This part closes the top of a press cylinder that must hold 6.5 bar: a barrel 115 mm square with a 100 mm bore and M6 screws at ±45 mm, whose piston must stop 8 mm below the barrel's top, while a 25 mm rod slides out through the middle. On top of it stands a second, smaller air cylinder, held by four M4 screws at radius 44 (at 22.5° and every 90° from there), which lifts with up to 2 kN and takes its air through a port 39 mm behind the axis, sealed by a 3 × 1 mm O-ring. That air arrives at the rear through an M5 fitting, a scale hangs on the front by two M3 screws at x = ±12.3 mm, and height is scarce; 25 are made a year.

Air lifts the cap with (7,854 − 491) × 0.65 = 4.8 kN, and the upper cylinder may add its 2 kN, which makes 1.7 kN a screw. I mill it from 6061 and anodise it. The plate is 9 mm thick, and the M6 heads are sunk flush, with 3 mm beneath them; the shear there is 1,700 / (π × 10 × 3) = 18 MPa.

A spigot of 99.8 mm centres the cap in the bore and carries a 2 mm O-ring. It is 5 mm long, and only a 60 mm boss goes on to 8 mm. The piston lands on that boss, which leaves an open ring above it for air to act on at once.

The rod's seal lies in a groove level with the barrel's top, where boss and plate together give it depth. To save height the upper cylinder's air runs inside the plate: an M5 port at the rear, a 2.5 mm drilling inward, and a 2 mm hole up into the O-ring's recess. The M4 threads are 9 mm deep and blind.

The part in build123d (millimetres):

```python
"""Cylinder cap."""

from math import cos, radians, sin
from build123d import *

UP = (0, 0, 1)
FRONT = (0, -1, 0)
SIDES = (-1, 1)
MIDDLE = [(0, 0)]
ALONG_X = Rot(0, 90, 0)
CUT = Mode.SUBTRACT


def polar(radius, *angles):
    return [(radius * cos(radians(a)), radius * sin(radians(a))) for a in angles]


def bolt_circle(radius, count, start=0):
    return polar(radius, *(start + 360 * k / count for k in range(count)))


def both_sides(points):
    return [(side * x, y) for side in SIDES for x, y in points]


def symmetric(right_half):
    return [*right_half, *((-x, y) for x, y in reversed(right_half))]


def facing(point, way):
    return Location(Plane(origin=point, z_dir=way))


def on_top(points, z):
    return [Pos(x, y, z) for x, y in points]


def around(radius, z, *angles):
    """Places on an upright cylinder, with z pointing outward and x down."""
    return [Rot(0, 0, a) * Pos(radius, 0, z) * ALONG_X for a in angles]


CAP_HEAD = {3: (5.5, 3, 2.5), 4: (7, 4, 3), 5: (8.5, 5, 4), 6: (10, 6, 5), 8: (13, 8, 6)}
CLEAR = {2: 2.4, 2.5: 2.9, 3: 3.4, 4: 4.5, 5: 5.5, 6: 6.6, 8: 9}
AIR_SQUEEZE = 0.15
RAM_D = 25
BARREL_W = 115
BARREL_CORNER = 13
BARREL_CAP_T = 9
BARREL_SCREWS = both_sides([(45, -45), (45, 45)])
BARREL_SCREW_SINK = 6
CYLINDER_BORE = 100
SPIGOT_H = 8
CAP_SEAL_DROP = 2.8
SLEEVE_SCREWS = bolt_circle(44, 4, 22.5)
BOW_PORT_R = 39
INDEX_SCREW_X = 12.3


def disc(d, z0, z1, at=MIDDLE, mode=Mode.ADD):
    with Locations(*at), Locations((0, 0, (z0 + z1) / 2)):
        Cylinder(d / 2, abs(z1 - z0), mode=mode)


def bore(d, z0, z1, at=MIDDLE):
    disc(d, z0, z1, at, CUT)


def prism(points, z0, z1, at=MIDDLE, r=0, mode=Mode.ADD):
    """An outline with corners of radius r, extruded from z0 to z1."""
    with BuildSketch(Plane.XY.offset(min(z0, z1))) as outline:
        Polygon(*points, align=None)
        if r:
            fillet(outline.vertices(), r)
    solid = extrude(outline.sketch, abs(z1 - z0), dir=UP, mode=Mode.PRIVATE)
    with Locations(*at):
        add(solid, mode=mode)


def turned(points, at=MIDDLE, mode=Mode.ADD):
    """A section of (diameter, z) points, revolved about z."""
    with BuildSketch(Plane.XZ) as section:
        Polygon(*[(d / 2, z) for d, z in points], align=None)
    solid = revolve(section.sketch, Axis.Z, mode=Mode.PRIVATE)
    with Locations(*at):
        add(solid, mode=mode)


def ring(inside, outside, z0, z1, at=MIDDLE, mode=Mode.ADD):
    turned([(inside, z0), (outside, z0), (outside, z1), (inside, z1)], at, mode)


def counterbored(thread, depth, room, at):
    """A clearance hole under the seat of a cap screw, with room for the head above it."""
    bore(CLEAR[thread], -depth, 0, at)
    bore(CAP_HEAD[thread][0] + 1, 0, room, at)


def piston_groove(d, cord, z, squeeze=AIR_SQUEEZE):
    ring(d - 2 * (1 - squeeze) * cord, d + 1, z - 0.65 * cord, z + 0.65 * cord, mode=CUT)


def rod_groove(d, cord, z, squeeze=AIR_SQUEEZE):
    bore(d + 2 * (1 - squeeze) * cord, z - 0.65 * cord, z + 0.65 * cord)


def barrel_outline():
    half, flat = BARREL_W / 2, BARREL_W / 2 - BARREL_CORNER
    return symmetric([(flat, -half), (half, -flat), (half, flat), (flat, half)])


port = around(BARREL_W / 2, BARREL_CAP_T / 2, 90)
with BuildPart() as cap:
    prism(barrel_outline(), 0, BARREL_CAP_T)
    chamfer(cap.edges().group_by(Axis.Z)[-1] + cap.edges().group_by(Axis.Z)[0], 0.5)
    counterbored(6, BARREL_CAP_T, BARREL_CAP_T, on_top(BARREL_SCREWS, BARREL_CAP_T - BARREL_SCREW_SINK))
    bore(3, -9, 0, [facing((side * INDEX_SCREW_X, -BARREL_W / 2, BARREL_CAP_T / 2), FRONT) for side in SIDES])
    # Spigot, piston stop, rod seal and the upper cylinder's air passage
    disc(CYLINDER_BORE - 0.2, 3 - SPIGOT_H, 0)
    disc(60, -SPIGOT_H, 0)
    piston_groove(CYLINDER_BORE, 2, -CAP_SEAL_DROP)
    bore(RAM_D + 0.1, -SPIGOT_H, BARREL_CAP_T)
    rod_groove(RAM_D, 2.5, 0)
    bore(4, BARREL_CAP_T - 9, BARREL_CAP_T, SLEEVE_SCREWS)
    bore(5, -5, 0, port)
    bore(2.5, BOW_PORT_R - BARREL_W / 2 - 2, 0, port)
    bore(2, BARREL_CAP_T / 2, BARREL_CAP_T, [(0, BOW_PORT_R)])
    bore(5.4, BARREL_CAP_T - 0.75, BARREL_CAP_T, [(0, BOW_PORT_R)])

result = cap.part
```
